When a crank of the motion platform overruns, the edge of its plate is driven against a polyurethane buffer, 64 × 48 mm on its face. The plate is only 20 mm thick and stands in the middle of the 48 mm. The buffer can take the energy only if its whole face is pressed, so something has to go between.

Your part sits on the plate's edge. From the buffer's centre this is flat for 35 mm towards the crank pin, and for 90 mm the other way. Two M6 threads are in that edge, 18 mm to each side of the buffer's centre. The space between edge and buffer at first touch is 10 mm. The force reaches 27 kN. The deck also parks on these buffers every day, so nothing on the face may cut into the polyurethane. 240 a year.

Without this plate a 20 mm edge would sink into a 48 mm wide block and use less than half of it. The striker is 68 × 52 mm, 2 mm more than the buffer all round, so the block stays covered if the two don't meet quite in line.

It fills the 10 mm that are there. The buffer overhangs the crank plate by 14 mm on each side, and that strip carries 27 kN × 14/48 = 7.9 kN at a mean lever of 7 mm. Over a section of 68 × 10 mm that gives about 50 MPa, little for S355.

It is cut by laser, tumbled to take off the sharp edges, and blackened. The corners have 3 mm radii. Two countersunk M6 screws lie flush with the face, so the polyurethane meets nothing but flat steel.

The model, in OpenSCAD:

```openscad
// Striker. Spreads the blow of the crank's back plate over the whole buffer

$fn = 96;

CLEAR_6 = 6.6;
BUFFER_L = 64;
BUFFER_W = 48;
STRIKER_T = 10;
STRIKER_RIM = 2;
STRIKER_SCREWS = [[-18, 0], [18, 0]];
STRIKER_HEAD_D = 13.44;

eps = 0.01;

module rounded_rectangle(l, w, r) {
    offset(r = r)
        square([l - 2 * r, w - 2 * r], center = true);
}

module striker_blank() {
    linear_extrude(height = STRIKER_T)
        rounded_rectangle(BUFFER_L + 2 * STRIKER_RIM, BUFFER_W + 2 * STRIKER_RIM, 3);
}

// 90 degree countersunk through hole, head at the top face
module countersunk_hole(d, head_d, t) {
    sink = (head_d - d) / 2;
    translate([0, 0, -eps])
        cylinder(h = t + 2 * eps, d = d);
    translate([0, 0, t - sink])
        cylinder(h = sink + eps, r1 = d / 2, r2 = head_d / 2 + eps);
}

module striker() {
    difference() {
        striker_blank();
        for (p = STRIKER_SCREWS)
            translate(p)
                countersunk_hole(CLEAR_6, STRIKER_HEAD_D, STRIKER_T);
    }
}

striker();
```
